- Collects one pole of four battery modules and feeds two outlet connectors in parallel. A pack has one bar for plus and one for minus, 25.4 mm apart between centres; one design must serve both.
- Datum: the bar's middle, x along it.
- Connectors: round contacts 16 mm across with M6 threads, at x = ±30, behind the bar.
- Insulators: M6, 16 mm hexagon, at x = ±150, in the same plane.
- Supply of the communication card and the fans: one M6 lug with a 12 mm palm, on the bar's front under the insulator's bolt at x = -150.
- Module leads: M4 lugs with 9 mm palms, at x = ±90 and ±125. They are bolted from the front, where only that side can be reached.
- Current: 29 A from each module, rising to 33 A at the end of its discharge; 150 to 205 V DC. Either connector may carry it all.
- Fault: the bus can feed 10 kA until a fuse clears.
- Closed compartment, cooling air from 0 to 40 °C ambient.
- 4,000 bars a year.

Two modules feed the bar from each end, so no section carries more than 2 x 33 = 66 A of the pack's own current. The narrowest place is a 6.6 mm bolt hole: 66 / ((16 - 6.6) x 4) = 1.8 A/mm². That is low for copper.

A flat bar of 16 x 4 mm is a stock size, sawn to 320 mm and drilled in a jig. The width matches the connectors' 16 mm contacts, which so seat on their full face. Epoxy covers the copper between the joints, as the other pole is only 9.4 mm away. The front stays bare round both insulator holes too, so that the supply's lug has contact whichever end is on the left.

At 10 kA the bars push each other with 2 x 10⁻⁷ x 10,000² / 0.0254 = 790 N/m, or 75 N over the 95 mm between connector and outermost lug. The bar resists this across its 16 mm width.

The 5.4 mm holes take clinch nuts, so a lug's screw needs no spanner behind. All holes are symmetrical about the middle, and one part makes both poles.

The model, in FreeCAD:

```python
"""Bus bar. The origin is the middle of its front face, and z runs to the rear."""

import FreeCAD as App
import Part
from FreeCAD import Vector

SIDES = (1, -1)
INSULATOR_X = 150
BAR_W, BAR_T, BAR_L, BAR_LUG_XS = 16, 4, 320, (90, 125)
PORT_X = 30
CLINCH_NUTS = {3: (4.2, 6.3, 1.5), 4: (5.4, 7.9, 2)}
M6_CLEAR = 6.6


def bores(xs, d, z0, z1):
    return [Part.makeCylinder(d / 2, z1 - z0, Vector(x, 0, z0)) for x in xs]


bar = Part.makeBox(BAR_L, BAR_W, BAR_T, Vector(-BAR_L / 2, -BAR_W / 2, 0))
bar = bar.cut(bores([s * x for x in (PORT_X, INSULATOR_X) for s in SIDES], M6_CLEAR, 0, BAR_T))
bar = bar.cut(bores([s * x for x in BAR_LUG_XS for s in SIDES], CLINCH_NUTS[4][0], 0, BAR_T))

result = bar
Part.show(result)
```
